- Job: spaces and holds the feet of three posts that carry a camera arm above two circuit boards.
- Posts: conductive carbon rods of 0.3 mm diameter, upright, in one line. With the front one at x 0, the others stand at 8.375 and 8.925 mm.
- Sleeves of 0.48 mm outside diameter slide over the posts and stand on this part, to set the arm's height.
- The boards leave a channel from x -0.8 to 9.8. It is 0.8 mm wide behind x 4.2. Forward of that one board's edge slants away, and from x 3.3 forward the channel is at least 1.5 mm wide. A plain strip of 10.6 x 0.8 mm forms its floor, and this part is glued on top.
- One board carries 240 V.
- Worst load: the beetle on its back, with 18 mN on the camera 8.0 mm ahead of the front post. That pushes the front post down with 35 mN and pulls the rear pair up with 17 mN.
- Quantity: ten a year.

Conductive posts beside a 240 V board call for an insulator, so the sill is phenolic laminate, laser-cut from 0.3 mm sheet. One cut sets all three holes, and with them the spacing that the arm must fit.

The sill is 10.6 x 0.8 mm, as long as the channel and as wide as its narrow rear part. The holes are 0.35 mm, which leaves 0.025 mm of room all round a rod. Material 0.225 mm wide remains at each side, and 0.2 mm between the rear pair.

The holes must also stay smaller than the sleeves. Each 0.48 mm sleeve lands on a ring 0.065 mm wide, and the front post's 35 mN presses on it with about 0.4 MPa, which laminate bears easily. The rear pair's pull is left to the glue in and round the sleeves.

The part in CadQuery (millimetres):

```python
"""Post sill.

The origin is the middle of the underside, 4.5 mm behind the front post's axis.
FRONT_POST_X, REAR_POST_X and BOARDS_X count from another zero, 3.1 mm behind that axis.
"""

import cadquery as cq

ROD_HOLE = 0.35
FRONT_POST_X, REAR_POST_X, TWIN_PITCH = -3.1, 5.55, 0.55
POST_XS = [FRONT_POST_X, REAR_POST_X - TWIN_PITCH / 2, REAR_POST_X + TWIN_PITCH / 2]
BOARDS_X = 1.4
BOARD_L = 10.6
SILL_W = 0.8
SILL_T = 0.3

result = (
    cq.Workplane("XY")
    .rect(BOARD_L, SILL_W)
    .pushPoints([(x - BOARDS_X, 0) for x in POST_XS])
    .circle(ROD_HOLE / 2)
    .extrude(SILL_T)
)
```
